On the front of a robot, an open bay and a vertical lift slot lie side by side. A narrow cover hides the frame post between them; this is its top length, from 600 to 830 mm above the floor. x runs from the robot's middle toward the slot, y forward from the axle.

- Post: 20 mm square, centred at x 72, front face at y 190, with a 6 mm slot for M4 nuts.
- Bay: its side ends at x 42. Slot: its edge is at x 85.
- The covers above and below continue the same outline, with the front at y 197 and a 32 mm corner radius at the bay.
- Frame behind: front face at y 125.
- Arm: folded, it lies across the front of this cover, its tube 39 mm off and its cable closer. It can unfold and ride the lift down, clear of the cover.
- A 6 mm hose and a 7 mm cable travel up and down in the slot, in a lane only 10 mm wide beside this edge.
- It must come off forward, without disturbing its neighbours.
- Rain and sun. Yearly need: three.

The outline is the same over the whole 229 mm, so it prints standing on end. ASA takes the sun, and paint matches it to the shell. An extrusion would suit the shape, but three a year don't pay for a die.

It is an angle with 3 mm walls. One wall faces forward, the other lines the bay back to y 126, 1 mm short of the frame. There a flange turns in to 9 mm and stiffens the long free edge.

At the slot the front wall turns back as a lip 6.5 mm deep, which hides the post's corner and stops 0.5 mm before its face. Its mouth is bevelled 2.5 mm, because hose and cable rub past it at every stroke. The lip's back edge, at y 190.5, is rounded 1 mm, because they rub there too. The designers of the covers above and below are asked for the same round, since a square corner would stand 0.4 mm proud of this one at the joint.

Two bosses, at heights 620 and 812, fill the 4 mm between wall and post. M4 button heads sit in 9 mm sinks, 3 mm off the post, and lie below the surface. With the arm unfolded and lowered below the cover, and both screws out, it lifts off forward.

The space between its neighbours is 230 mm, and in a cover exactly as long, print tolerance and paint would jam it. So it stops 0.5 mm short at each end, which leaves 229 mm.

The model, in OpenSCAD:

```openscad
// Upper pillar. z is the height above the floor; y runs to the rear here, so the brief's y 197 is -197.

$fn = 96;

eps = 0.01;
CLEAR_4 = 4.5; // ISO 273 medium
HALF = 10;
FRONT_BAR_Y = -180;
FRONT_POST_Y = -115;
TOWER_POSTS_X = [72, 172];
WALL = 3;
RIB = 9; // width of the flange on the rear edge, wall included
TOWER_X = 42;
TOWER_Y = -197;
TOWER_CORNER_R = 32;
SLOT_X0 = 85;
SLOT_LIP = 6.5;
SLOT_BEVEL = 2.5;
SLOT_ROUND = 1; // on the lip's back edge, where hose and cable rub
SEAM_TOWER_Z = 600;
SEAM_CAP_Z = 830;
END_GAP = 0.5; // to the covers above and below, for print tolerance and paint
BOSS_D = 15;
BOSS_SINK_D = 9;
BOSS_SEAT = 3;
PILLAR_FIXINGS = [for (z = [620, 812]) [TOWER_POSTS_X[0], FRONT_BAR_Y - HALF, z]];

z0 = SEAM_TOWER_Z + END_GAP;
z1 = SEAM_CAP_Z - END_GAP;

inner_r = TOWER_CORNER_R - WALL;
back = FRONT_POST_Y - HALF - 1;
corner = [TOWER_X + TOWER_CORNER_R, TOWER_Y + TOWER_CORNER_R];

// Points of a quarter arc or any other, from angle a0 to a1.
function arc(c, r, a0, a1, n = $fn / 4) =
    [for (i = [0:n]) let (a = a0 + (a1 - a0) * i / n) c + r * [cos(a), sin(a)]];

module plan() {
    polygon(concat(
        [[TOWER_X, back]],
        arc(corner, TOWER_CORNER_R, 180, 270),
        [[SLOT_X0 - SLOT_BEVEL, TOWER_Y], [SLOT_X0, TOWER_Y + SLOT_BEVEL]],
        arc([SLOT_X0 - SLOT_ROUND, TOWER_Y + SLOT_LIP - SLOT_ROUND], SLOT_ROUND, 0, 90),
        [[SLOT_X0 - WALL, TOWER_Y + SLOT_LIP], [SLOT_X0 - WALL, TOWER_Y + WALL]],
        arc(corner, inner_r, 270, 180),
        [[TOWER_X + WALL, back - WALL], [TOWER_X + RIB, back - WALL], [TOWER_X + RIB, back]]
    ));
}

// The lift tower as one solid, t inside the outer surface.
module skin(t) {
    translate([0, 0, z0])
        linear_extrude(z1 - z0)
            polygon(concat(
                [[TOWER_X + t, back]],
                arc(corner, TOWER_CORNER_R - t, 180, 270),
                [[SLOT_X0, TOWER_Y + t], [SLOT_X0, back]]
            ));
}

// A rod that runs forward from a fixing, starting at the given distance from it.
module rod(at, d, length, start = 0) {
    translate(at)
        rotate([90, 0, 0])
            translate([0, 0, start])
                cylinder(d = d, h = length);
}

difference() {
    union() {
        translate([0, 0, z0])
            linear_extrude(z1 - z0)
                plan();

        // Bosses from the wall to the frame for the screws, sunk for their heads.
        for (at = PILLAR_FIXINGS)
            intersection() {
                rod(at, BOSS_D, 200);
                skin(WALL / 2);
            }
    }
    for (at = PILLAR_FIXINGS) {
        rod(at, CLEAR_4, BOSS_SEAT + 2 * eps, -eps);
        rod(at, BOSS_SINK_D, 200, BOSS_SEAT);
    }
}
```
